- Closes the wiring bay of a cabinet heater after the fitter has wired it. It goes on and comes off by hand, from the front.
- Bay: 20.2 mm wide between walls 1.6 mm thick. Datum: the bay's front plane, at the foot.
- Two notches, 7.6 mm high, centred 21 mm up, open the bay's walls out to 23.6 mm overall. The front wall beside them is 2 mm thick, and there is 5.5 mm of depth from the datum.
- The heater's hot fins begin 43 mm up and overhang the bay by 18.5 mm.
- It must stay on if knocked from the side.
- 20,000 a year.

Snap arms suit the two notches and need no tool. The cover is a shallow moulded cap, 42 x 23.2 mm and 5.5 mm deep with walls of 1 to 1.2 mm, so it ends 1 mm below the fins.

An arm on each side, 7.2 mm wide and 1 mm thick, catches 0.45 mm behind the front wall. The catch slopes at 45°, so a straight pull frees it; I estimate 20 N. Slits beside each arm run 4.3 mm into the cap and make the arm about 6.7 mm long. The strain is then 1.5 x 1 x 0.45/6.7² = 1.5%, which polycarbonate bears many times. The grade is flame-retardant.

Arms this soft shouldn't take a knock. Four lugs reach 3 mm in between the bay's walls, almost without play, and carry a push from the side.

CAD program (CadQuery, mm):

```python
"""Cover. Origin on the bay's front plane, 21 mm above the foot; X runs across the bay, Y along its height and Z into it."""

import cadquery as cq

DRAFT, PLAY, LOOSE, CORNER_R = 0.6, 0.2, 0.3, 0.5
WALL = 2
BAY_W, BAY_WALL = 20.2, 1.6
NOTCH_W = 23.6
NOTCH_H = 7.6
COVER_W, COVER_L, COVER_H, COVER_T, ARM_W = BAY_W + 2 * BAY_WALL - PLAY, 42, 5.5, 1.2, NOTCH_H - 2 * PLAY
ARM_T, DETENT, LUG_Y, LUG_W, LUG_H = 1, 0.45, 13, 3, 3

x, crest = COVER_W / 2, NOTCH_W / 2 + DETENT

cavity = (
    cq.Workplane("YX")
    .rect(COVER_L - 2 * COVER_T, COVER_W - 2 * ARM_T)
    .extrude(COVER_H - COVER_T, taper=DRAFT)
)
cover = (
    cq.Workplane("YX")
    .rect(COVER_L, COVER_W)
    .extrude(COVER_H, taper=DRAFT)
    .cut(cavity)
    .edges("not >Z")
    .fillet(CORNER_R)
)

# round-ended slits free the arms
slits = (
    cq.Workplane("YZ")
    .rarray(ARM_W + COVER_T, 1, 2, 1)
    .slot2D(2 * (COVER_H - COVER_T), COVER_T, 90)
    .extrude(COVER_W, both=True)
)

# arms catch at 45 degrees behind the front wall in the notches, and let go under a pull
arms = (
    cq.Workplane("XZ")
    .polyline([
        (x - ARM_T, 0), (x, 0), (x, WALL - PLAY), (crest, WALL + DETENT), (crest, WALL + DETENT + LOOSE),
        (x - PLAY, 2 * WALL + DETENT), (x - ARM_T + PLAY / 2, 2 * WALL + DETENT),
    ])
    .close()
    .extrude(ARM_W / 2, both=True)
    .mirror("YZ", union=True)
)

# lugs enter between the bay walls and take a push from the side
floor = cq.Workplane("XY", origin=(0, 0, COVER_T - COVER_H))
lugs = (
    floor.rarray(BAY_W - PLAY / 2 - LUG_W, 2 * LUG_Y, 2, 2)
    .rect(LUG_W, COVER_T)
    .extrude(COVER_H - COVER_T + LUG_H, taper=DRAFT)
)

# their ties to the side walls
ties = (
    cq.Workplane("XY", origin=(0, 0, COVER_T - COVER_H))
    .rarray(BAY_W, 2 * LUG_Y, 2, 2)
    .rect(WALL, ARM_T)
    .extrude(COVER_H - COVER_T - PLAY, taper=DRAFT)
)

result = cover.cut(slits).union(arms).union(lugs).union(ties)
```
